Inside a prosthetic finger, two cords have to turn a corner of about 22 degrees just under the motor. Something must guide them there with little friction.

Datum is the centre of a fixed, hardened pin, 1.5 mm in diameter, which crosses a slot 6.3 mm wide. The cords are 0.8 mm UHMWPE braid. They pass on the side away from the motor, 2.16 mm to the left and right of the slot's middle. The motor's can lies 1.5 mm from the pin's axis.

At worst the pair presses on the guide with 125 N, standing still. In use the cords creep back and forth by a few millimetres at each grip. There is no lubrication after assembly, and some sweat gets in. Four fingers to a hand make 400 a year.

A cord that slides over a fixed pin wears, so I let a plain tube turn with it.

The can allows a radius below 1.5 mm. I take 2.5 mm outside, which leaves 0.25 mm to the motor. A 1.6 mm bore gives 0.1 mm of play on the pin and a wall of 0.45 mm.

The length is 5.8 mm in the 6.3 mm slot. It carries both cords, whose outer edges lie 2.56 mm from the middle, with 0.34 mm to spare at each end. The pressure on the pin is 125 / (1.5 x 5.8) = 14 MPa, easy for brass on a hardened pin at this creeping speed.

Brass C360 turns and drills cleanly from rod and does not rust. Tumbling takes off the edges that could cut the braid.

Dry, the tube would not turn. The cords drive it at a radius of 1.25 mm and the pin brakes it at 0.8 mm, so the cords need 0.8 / 1.25 = 0.64 of the pin's friction. Dry brass on steel has about 0.4, which asks for 0.26, and UHMWPE gives only 0.1 to 0.2. Greased, the pin has about 0.1 and asks for 0.064. So the bore must get a water-resistant grease at assembly, and the outside is wiped clean. If sweat washes the grease out, the tube stops and the cords slide on it.

The part in CadQuery (millimetres):

```python
"""Roller. Z is the pin's axis; the origin is at one end of the tube, 2.9 mm from the pin's centre."""

import cadquery as cq

PIN_PLAY = 0.1
PIN_D = 1.5
ROLLER_D = 2.5
ROLLER_L = 5.8
ROLLER_BORE = PIN_D + PIN_PLAY

result = (
    cq.Workplane("XY")
    .circle(ROLLER_D / 2)
    .circle(ROLLER_BORE / 2)
    .extrude(ROLLER_L)
)
```
